Thirteen upright posts join the base frame of a parts washer to its top rails and divide the cladding into bays. That makes 156 a year, all alike.

Twelve stand in the outer walls, one inside. For an outer one, from the base frame's top as datum:

- The post stands on a rail 80 mm wide, flush with the rail's outer face.
- Its upper end, 1788 mm up, carries a top rail 60 mm wide, whose outer face lies 1.5 mm behind the post's.
- Cladding panels sit on both sides with a 3 mm gap, flush with the post. Their edges are folded 40 mm inward, alongside it. The post's face stays visible between them.

The tank's weight goes to its own girders. The largest weight on the posts is the electrical bay, estimated at 245 kg and shared by two of them: 1.2 kN each, hanging 95 mm from the post's axis. Loads dripping with detergent pass overhead.

The weight asks little of the post: 1.2 kN at 95 mm is 0.11 kN m, about 10 MPa in a 70 x 70 x 2 mm tube. The neighbours set the width. On an 80 mm base rail, 70 mm leaves a 10 mm step inside for the weld. At the top, the 60 mm rail sits 1.5 mm in from the outer face and leaves 8.5 mm of post behind it: along the sides, that is the 2 mm wall and a 6.5 mm slot open into the tube. The panels' 40 mm folded edges lie fully beside the post.

A square section lets one piece serve at corners, along the sides and in the bay.

There is a 6 mm hole at mid-height, in one side wall. It lets welding gas out, but is too high to drain the post: the foot is welded down all round, so water that gets in by the slot would stay below the hole, where up to 0.89 m can stand. The sheet rim above the posts keeps drips out, but not condensation. A hole lower in the wall would let the water into the electrical bay at the posts that frame it. Instead, the post's open end drains into the rail: the base frame's designer is asked for a 6 mm hole in the rail's top under each post, drilled before the posts are welded on. It lies on the post's axis, but at the four corners, where the mitre runs under the axis, 20 mm from it along the long rail, toward the rail's middle. The water then leaves through the rail, which has a 6 mm hole of its own underneath. Until the rails have these thirteen holes, the posts can hold water.

Stainless 304 tube needs no coating where it shows and gets wet. Each post is one square-sawn length of 1788 mm.

CAD program (build123d, mm):

```python
"""Post, lying along x with its middle at the origin; its foot, on the base frame's top, is at x = -894."""

from build123d import *

HEIGHT = 2090
RAIL = (80, 120, 3)
TOP_RAIL = (60, 60, 2)
POST, POST_WALL = 70, 2
TUBE_CORNER = 1.5  # outer corner radius, in walls
BASE_Z = 120
BASE_TOP = BASE_Z + RAIL[1]
RIM_SHEET = 2
POST_TOP = HEIGHT - RIM_SHEET - TOP_RAIL[1]
VENT_HOLE = 6  # lets welding gas out, as does the slot behind the top rail
CUT = Mode.SUBTRACT


def about(size, middle=0):
    return middle - size / 2, middle + size / 2


def rounds(d, start, end, at=((0, 0),), plane=Plane.XY, mode=Mode.ADD):
    """Cylinders square to a plane."""
    with BuildSketch(plane.offset(start)) as circles:
        with Locations(*at):
            Circle(d / 2)
    extrude(circles.sketch, end - start, dir=plane.z_dir, mode=mode)


def holes(d, start, end, at=((0, 0),), plane=Plane.XY):
    if at:
        rounds(d, start, end, at, plane, CUT)


def pads(size, radius, start, end, at=((0, 0),), plane=Plane.XY, mode=Mode.ADD):
    """Rectangles with round corners, square to a plane."""
    with BuildSketch(plane.offset(start)) as outline:
        with Locations(*at):
            RectangleRounded(size[0], size[1], radius)
    extrude(outline.sketch, end - start, dir=plane.z_dir, mode=mode)


def prism(points, start, end, plane=Plane.XY, mode=Mode.ADD):
    with BuildSketch(plane.offset(start)) as outline:
        Polygon(*points, align=None)
    extrude(outline.sketch, end - start, dir=plane.z_dir, mode=mode)


def tube(section, length, mitred=False):
    """Rectangular tube along x, about the origin; mitres leave its -y side the longer."""
    wide, high, wall = section
    pads((wide, high), TUBE_CORNER * wall, *about(length), plane=Plane.YZ)
    pads((wide - 2 * wall, high - 2 * wall), (TUBE_CORNER - 1) * wall, *about(length), plane=Plane.YZ, mode=CUT)
    if mitred:
        end = length / 2
        prism([(-end - 1, -wide / 2 - 1), (end + 1, -wide / 2 - 1), (end - wide - 1, wide / 2 + 1), (wide - end + 1, wide / 2 + 1)], -high, high, mode=Mode.INTERSECT)


def vent(section):
    holes(VENT_HOLE, -section[1], 0)


section = (POST, POST, POST_WALL)
length = POST_TOP - BASE_TOP
mitred = False

with BuildPart() as part:
    tube(section, length, mitred)
    vent(section)

result = part.part
```
